Twelve flooded underwater vehicles a year each need this upright port side plate, carrying two tilting thrusters (90 N each, 97 mm outboard of its inner face), cages and lifting gear in sea water. In mm aft; up from midships on the ground, 21 mm pod shafts pass at ±482; 186 with gears 63 across, meshing with 39 mm gears (11.5 deep) at ±436; 171, whose M6 drive bolts lie 14 nearer the pod and 26 farther, 26 either side. M6 also holds bulkheads (−520.5, 517.5; 128, 230), cages (±427, ±487; 100, 256), saddles (−120, 170; 80), ribs (±239; 110, 222), foam (0, 110; 260 and ±272; 187) and lifting blocks (−200, −120, 170, 224; 267 and −187, −133, 142, 252; 259), which are bolted through to an aluminium rail on the inner face and whose M8 pins reach 4.5 mm into the plate (−160, 197; 260), M5 the belly (−400, −180, 210, 400; 72) and deck (−220, 30, 255; 277), while a 168 by 372 battery bulges through at 25; 170, its axis 46 mm inboard of the inner face.

Most interfaces lie in one plane, so the plate is routed from 15 mm HDPE, which sea water doesn't attack and which weighs almost nothing when submerged. Only the belly and deck screws need holes in the edges, drilled in a jig.

A window of 432 × 154 mm lets the battery through, and a 6 mm bevel on its inner edge follows the round can. Pockets 12 mm deep sink both gears of each drive into the inner face and leave a 3 mm web. The wheel's pocket is only 0.6 mm larger in radius than the wheel, so it holds the wheel near its centre while the shaft goes in. The shaft passes a 22 mm hole.

HDPE creeps under a bolt. At drives, cages, saddles, ribs and lifting blocks the holes are therefore 8 mm, for steel sleeves that take the clamp. Foam, belly and deck screws get heat-set inserts.

In plain 6.6 mm holes the eight cage bolts would clamp the HDPE itself, and slacken; their sleeves are 15 mm long, the plate's full thickness. The four bulkhead bolts do clamp HDPE, and will slacken. Their nuts sit in it too, so sleeves in this plate wouldn't stop the creep: these bolts keep their washers and must be retightened in service.

The deck screws' holes are 12.5 mm deep, which takes the 10 mm insert. The deck's ledge is 11 mm thick, so its M5 × 25 screws would reach 14 mm and bottom before they clamp; they must be changed for M5 × 20, which reach 9 mm. At 16 mm the one at 255 would cut 2 mm into the lifting block's sleeve hole at 252; 259; at 12.5 mm its drill point stays 0.6 mm clear.

The part in CadQuery (millimetres):

```python
"""Frame plate port. Lengthwise plate, drawn from midships on the ground with x aft and y up, the pair that the notes below call (y, z); its inner face lies on z = 0, and z runs outboard."""

from math import copysign, cos, radians, sin
import cadquery as cq

Z_BELLY = 70
Z_DECK = 292
STERN_SEAM = 530
PLATE = 15
SHEET = 2
Z_FLOOR, Z_CEILING = Z_BELLY + SHEET, Z_DECK - PLATE
LIFT_Y = (-160, 197)
LIFT_Z = 260
LIFT_BOLT_Y, LIFT_BOLT_Z = {-1: (40, 27), 1: (27, 55)}, (267, 259)  # each block has a pair of bolts in the upper row and a pair in the lower; the rear one's pass either side of the rib
LEDGE_SCREWS = (-220, 30, 255)
FRAME_REAR_TOP, FRAME_BEVEL = 265, 3
FRAME_OUTLINE = [(-534, 100), (-506, Z_FLOOR), (STERN_SEAM, Z_FLOOR), (STERN_SEAM, FRAME_REAR_TOP), (285, FRAME_REAR_TOP, 10), (273, Z_CEILING),
                 (-398, Z_CEILING, 5), (-398, Z_DECK), (-503, Z_DECK), (-534, 259)]
FRAME_WINDOW, WINDOW_BEVEL = (-215, 217, 93, 247, 8), 6
BULKHEAD_Y = {-1: -520.5, 1: 517.5}
BULKHEAD_SCREW_Z = (128, 230)
RIB_Y = 239
RIB_FRAME_Z = (110, 222)
BELLY_FRAME_Y = (-400, -180, 210, 400)
SADDLE_Y = (-120, 170)
SADDLE_END_Z = (80, LIFT_BOLT_Z[0])
POD_Y = 482
POD_Z = 186
CAGE_Y = 457
CAGE_SCREW_Y, CAGE_SCREW_Z = 30, (100, 256)
DRIVE_DROP = 18
TILT_MODULE = 1.5
WHEEL_TEETH = 40
PINION_TEETH = 24
TILT_CENTRES = TILT_MODULE * (WHEEL_TEETH + PINION_TEETH) / 2
GEAR_POCKET = 12
WHEEL_PLAY = 0.6
BRACKET_BOLTS = [(x, y) for x in (14, -26) for y in (-26, 26)]
TRUNNION_D = 16
CORNER_FLOAT_AT = (272, 187)
SIDE_FLOAT_SCREWS = [(0, 260), (110, 260)]
CLEARANCE = {3: 3.4, 4: 4.5, 5: 5.5, 6: 6.6, 8: 9}
BOLT_WELL = (13, 8.1)
INSERT = {5: (6.4, 10), 6: (8, 12)}  # hole and length of a heat-set insert; every thread in HDPE is one, or a barrel nut
SLEEVE = (6.2, 8)

INNER = cq.Workplane("XY")
OUTER = cq.Workplane("XY", origin=(0, 0, PLATE))


def servo_centre(end):
    """Where a tilt servo's shaft meets the frame plate, as (y, z), and the way from there to the trunnion."""
    angle = radians(90 - end * (90 - DRIVE_DROP))
    toward = cq.Vector(cos(angle), sin(angle), 0)
    return cq.Vector(end * POD_Y, POD_Z, 0) - toward * TILT_CENTRES, toward


def lift_bolts(end):
    """The four bolts of a lifting block, as (y, z); the first runs on into the end of the nearer upper saddle."""
    y = LIFT_Y[end > 0]
    toward = copysign(1, SADDLE_Y[end > 0] - y)
    return [(y + k * toward * reach, z) for reach, z in zip(LIFT_BOLT_Y[end], LIFT_BOLT_Z) for k in (1, -1)]


def edge_hole(d, depth, way):
    """A blind hole with a drill point, sunk along y from the origin."""
    return (
        cq.Workplane("XY")
        .polyline([(0, 0), (d / 2, 0), (d / 2, way * depth), (0, way * (depth + 0.3 * d))])
        .close()
        .revolve(360, (0, 0, 0), (0, 1, 0))
    )


RIB_BOLTS = [(end * RIB_Y, z) for end in (-1, 1) for z in RIB_FRAME_Z]
SIDE_FLOAT_INSERTS = [*SIDE_FLOAT_SCREWS, *[(end * CORNER_FLOAT_AT[0], CORNER_FLOAT_AT[1]) for end in (-1, 1)]]

# a third number in the outline rounds that corner
plate = cq.Workplane("XY").polyline([p[:2] for p in FRAME_OUTLINE]).close().extrude(PLATE)
for x, y, r in (p for p in FRAME_OUTLINE if len(p) == 3):
    plate = plate.edges(cq.selectors.NearestToPointSelector((x, y, PLATE / 2))).fillet(r)
plate = plate.faces(">Z").edges().chamfer(FRAME_BEVEL)

y0, y1, z0, z1, r = FRAME_WINDOW
window = (
    cq.Workplane("XY", origin=((y0 + y1) / 2, (z0 + z1) / 2, 0))
    .rect(y1 - y0, z1 - z0)
    .extrude(PLATE)
    .edges("|Z")
    .fillet(r)
)
plate = plate.cut(window)
plate = (
    plate.faces("<Z")
    .edges(cq.selectors.BoxSelector((y0 - 1, z0 - 1, -1), (y1 + 1, z1 + 1, 1)))
    .chamfer(WINDOW_BEVEL)
)

# gear pockets and trunnions
bolts = []
for end in (-1, 1):
    centre, toward = servo_centre(end)
    for at, count, play in (((end * POD_Y, POD_Z), WHEEL_TEETH, WHEEL_PLAY), ((centre.x, centre.y), PINION_TEETH, 2)):
        d = TILT_MODULE * (count + 2) + 2 * play
        plate = plate.copyWorkplane(INNER).pushPoints([at]).circle(d / 2).cutBlind(GEAR_POCKET)
    plate = plate.copyWorkplane(OUTER).pushPoints([(end * POD_Y, POD_Z)]).hole(TRUNNION_D + 6)
    across = cq.Vector(0, 0, 1).cross(toward)
    spots = [centre + toward * x + across * y for x, y in BRACKET_BOLTS]
    bolts += [(p.x, p.y) for p in spots]

# bracket bolts
plate = plate.copyWorkplane(OUTER).pushPoints(bolts).cboreHole(SLEEVE[1], *BOLT_WELL)

# bulkhead bolts
bulkhead = [(y, z) for y in BULKHEAD_Y.values() for z in BULKHEAD_SCREW_Z]
plate = plate.copyWorkplane(OUTER).pushPoints(bulkhead).cboreHole(CLEARANCE[6], *BOLT_WELL)

# cage screws, for sleeves as long as the plate is thick
screws = [(end * CAGE_Y + k * CAGE_SCREW_Y, z) for end in (-1, 1) for k in (-1, 1) for z in CAGE_SCREW_Z]
plate = plate.copyWorkplane(OUTER).pushPoints(screws).hole(SLEEVE[1])

# sleeves
sleeves = [*[(y, SADDLE_END_Z[0]) for y in SADDLE_Y], *RIB_BOLTS, *lift_bolts(-1), *lift_bolts(1)]
plate = plate.copyWorkplane(OUTER).pushPoints(sleeves).hole(SLEEVE[1])

# lifting pins
plate = plate.copyWorkplane(OUTER).pushPoints([(y, LIFT_Z) for y in LIFT_Y]).hole(CLEARANCE[8])

# side float screws
plate = plate.copyWorkplane(OUTER).pushPoints(SIDE_FLOAT_INSERTS).hole(INSERT[6][0])

# belly screws
for y in BELLY_FRAME_Y:
    plate = plate.cut(edge_hole(INSERT[5][0], 14.5, 1).translate((y, Z_FLOOR, PLATE / 2)))

# deck screws
for y in LEDGE_SCREWS:
    plate = plate.cut(edge_hole(INSERT[5][0], 12.5, -1).translate((y, Z_CEILING, PLATE / 2)))  # the last one ends just above a lifting block's sleeve

result = plate
```
